We need two covers a year for the outer side of a crawling robot's right arm. The cover closes on a flat joint 93.5 mm from the robot's middle plane, against the inner shell and a 6 mm core plate that lies flush in it. Measured from the shoulder axis with the arm raised (x ahead, z up), the core has 6.3 mm holes at (36, -27.45), (80, -61) and (146, -58). M3 threads lie behind them, starting 6 mm below the joint. On the axis a 24 mm washer and a screw head stand 7.3 mm above the joint. A copper strip, 8 x 0.3 mm, must come out of the joint on top of the forearm, about 110 mm ahead. Air tubes pass outside, so stay within 110 mm of the middle plane. Knocks reach 100 N at the wrist, pushing inward.

An inward knock lands on this cover first, so it needs firm columns down to the core. It is a 2.5 mm skin in printed PA12, laid flat, with a 12 mm column and a 4 mm bulkhead at each of the three core holes.

Each column ends in a tapered spigot, 2 mm long and 5.9 mm wide at its root, which drops into the core's 6.3 mm hole. The cover thus lines up on the metal and not on the edge of the other shell. The M3 screws pass through the spigots, and their heads sit in wells with 4 mm of nylon beneath them.

Around the shoulder the cover stays hollow, to clear the washer and screw head. A recess in the joint, 9 mm wide and 0.5 mm deep, lets the copper strip out without pinching it. The skin reaches about 107 mm from the middle.

CAD program (build123d, mm):

```python
"""Right arm outer."""

import math
from functools import cache
from build123d import *

ARM = [  # the left arm from shoulder to finger tips, about the shoulder's axis
    (-27, 12, -21, 21, 76, 8, 2), (-29, -4, -6, 29, 78, 21, 2.3), (-19, -21, 14, 29, 80, 26, 2.5), (3, -32, 35, 19, 82, 25, 2.5),
    (24, -47, 56, -2, 85, 22, 2.3), (46, -67, 72, -27, 87, 20, 2.2), (74, -82, 86, -41, 87, 20, 2.2), (106, -84, 108, -43, 85, 19, 2.2),
    (134, -80, 130, -42, 83, 19, 2.3), (156, -73, 150, -37, 81, 20, 2.5), (168, -64, 165, -38, 80, 15, 2.5), (172, -53, 171, -45, 80, 5, 2)]
ARM_WALL = 2.5
ADHESIVE = 0.1  # glue of the foil tape that the finished arm is wrapped in
PRINT_PLAY = 0.2
BEARING_W = 7
BEARING_AT = 66
BEARING_GAP = 5
BEARINGS_AT = BEARING_AT, BEARING_AT + BEARING_W + BEARING_GAP
SHOULDER_FACE = 63
HOLDER_END = BEARINGS_AT[1] + BEARING_W
RING_H = 2.5
FELT_T = 3
FELT_SQUEEZE = 0.6
ARM_ROOT = SHOULDER_FACE + FELT_T - FELT_SQUEEZE
CORE_AT = HOLDER_END + RING_H
CORE_T = 6
CORE_HOLE = 6.3
ARM_SEAT = 4
STRIP_AT = 7.2
STRIP_W = 8
ELBOW, WRIST = (80, -61), (146, -58)
CORE_HOLES = [(ELBOW[0] * 0.45, ELBOW[1] * 0.45), ELBOW, WRIST]
ARM_SEAM = CORE_AT + CORE_T
BOSS_D = 10
TAPE_T = 0.3
ABOVE, BELOW = (Align.CENTER, Align.CENTER, Align.MIN), (Align.CENTER, Align.CENTER, Align.MAX)


def row_at(rows, t):
    """The row at place t, on a smooth curve through the given ones."""
    k = min(max(int(t), 0), len(rows) - 2)
    b, c, s = rows[k], rows[k + 1], t - k
    a = rows[k - 1] if k else [2 * p - q for p, q in zip(b, c)]
    d = rows[k + 2] if k + 2 < len(rows) else [2 * q - p for p, q in zip(b, c)]
    return [q + s * (r - p + s * (2 * p - 5 * q + 4 * r - u + s * (3 * (q - r) + u - p))) / 2 for p, q, r, u in zip(a, b, c, d)]


def inner_row(rows, t, wall):
    """That row, moved inward by a wall."""
    row, step = row_at(rows, t), [q - p for p, q in zip(row_at(rows, t - 0.2), row_at(rows, t + 0.2))]
    under, over, depth = math.hypot(*step[:2]), math.hypot(*step[2:4]), math.dist(row[:2], row[2:4])
    along = ((step[0] + step[2]) * (row[3] - row[1]) - (step[1] + step[3]) * (row[2] - row[0])) / depth / 2
    return [row[0] - wall * step[1] / under, row[1] + wall * step[0] / under, row[2] + wall * step[3] / over, row[3] - wall * step[2] / over,
            row[4], row[5] - wall * abs(along) / math.hypot(along, step[5]), row[6]]


def on_row(row, turn):
    """A point of a row's outline: turn 0 is underneath, a quarter is toward +y."""
    x0, z0, x1, z1, y, half, n = row
    c, s = math.cos(math.tau * turn), math.sin(math.tau * turn)
    r = (abs(c) ** n + abs(s) ** n) ** (-1 / n)
    return Vector((x0 + x1 + (x0 - x1) * r * c) / 2, y + half * r * s, (z0 + z1 + (z0 - z1) * r * c) / 2)


def on_body(rows, t, turn):
    """A point of the surface, and the way out of it."""
    row = row_at(rows, t)
    along = on_row(row_at(rows, t + 0.1), turn) - on_row(row_at(rows, t - 0.1), turn)
    return on_row(row, turn), (on_row(row, turn + 0.005) - on_row(row, turn - 0.005)).cross(along).normalized()


def body(rows, wall=0.0):
    """The smooth solid through the rows; with a wall, the room inside it."""
    outlines = [[on_row(inner_row(rows, k / 2, wall), (i + 0.5) / 24) for i in range(24)] for k in range(2 * len(rows) - 1)]
    return Solid.make_loft([Wire([Edge.make_spline(points, periodic=True, parameters=list(range(25)))]) for points in outlines])


def beyond(plane, size=600):
    """All that lies on the side of a plane that its z points to."""
    return Solid.make_box(size, size, size, Plane(plane.from_local_coords((-size / 2, -size / 2, 0)), plane.x_dir, plane.z_dir))


def post(plane, x, y, d, start, end):
    """A round bar that stands square on a plane."""
    return Solid.make_cylinder(d / 2, end - start, Plane(plane.from_local_coords((x, y, start)), plane.x_dir, plane.z_dir))


def strip_place(side):
    """In the forearm's seam, with x from the skin toward the core."""
    skin, way = min((on_body(ARM, STRIP_AT, k / 400) for k in range(100, 200)), key=lambda spot: abs(spot[0].Y - ARM_SEAM))
    return Plane((skin.X, side * ARM_SEAM, skin.Z + ADHESIVE), (-way.X, 0, -way.Z), (0, side, 0))


def arm_screws(out):
    return [Plane((x, out, z), (1, 0, 0), (0, 1, 0)) for x, z in CORE_HOLES]


def armpit(out):
    """The flat that faces the shoulder."""
    return post(Plane.ZX, 0, 0, 150, 40, out)


@cache
def arm_shell():
    """Both halves of the left arm as one; a bulkhead crosses it at each screw."""
    with BuildPart() as room:
        add(body(ARM, ARM_WALL))
        add(armpit(ARM_ROOT + ARM_WALL), mode=Mode.SUBTRACT)
        for place, slope, width in zip(arm_screws(ARM_SEAM), (38, 18, -3), (32, 24, 24)):
            with Locations(place.location * Rot(Z=slope)):
                Cylinder(BOSS_D / 2 + 1, 70, mode=Mode.SUBTRACT)
                Box(4, width, 70, mode=Mode.SUBTRACT)
    with BuildPart() as shell:
        add(body(ARM))
        add(armpit(ARM_ROOT), mode=Mode.SUBTRACT)
        add(room.part, mode=Mode.SUBTRACT)
    return shell.part


@cache
def make_left_arm_outer():
    with BuildPart() as outer:
        add(arm_shell())
        add(beyond(Plane.ZX.offset(ARM_SEAM)), mode=Mode.INTERSECT)
        with Locations(*arm_screws(ARM_SEAM)):  # spigots find the core's holes
            Cone(CORE_HOLE / 2 - 0.5, CORE_HOLE / 2 - PRINT_PLAY, 2, align=BELOW)
            Cylinder(1.7, 12, mode=Mode.SUBTRACT)
        with Locations(*arm_screws(ARM_SEAM + ARM_SEAT)):
            Cylinder(3.2, 30, align=ABOVE, mode=Mode.SUBTRACT)
        with Locations(strip_place(1)):  # lets the earth strip out
            Box(12, STRIP_W + 1, 2 * (TAPE_T + PRINT_PLAY), mode=Mode.SUBTRACT)
    return outer.part


left = make_left_arm_outer()

with BuildPart() as right:
    mirror(left, about=Plane.XZ)

result = right.part
```
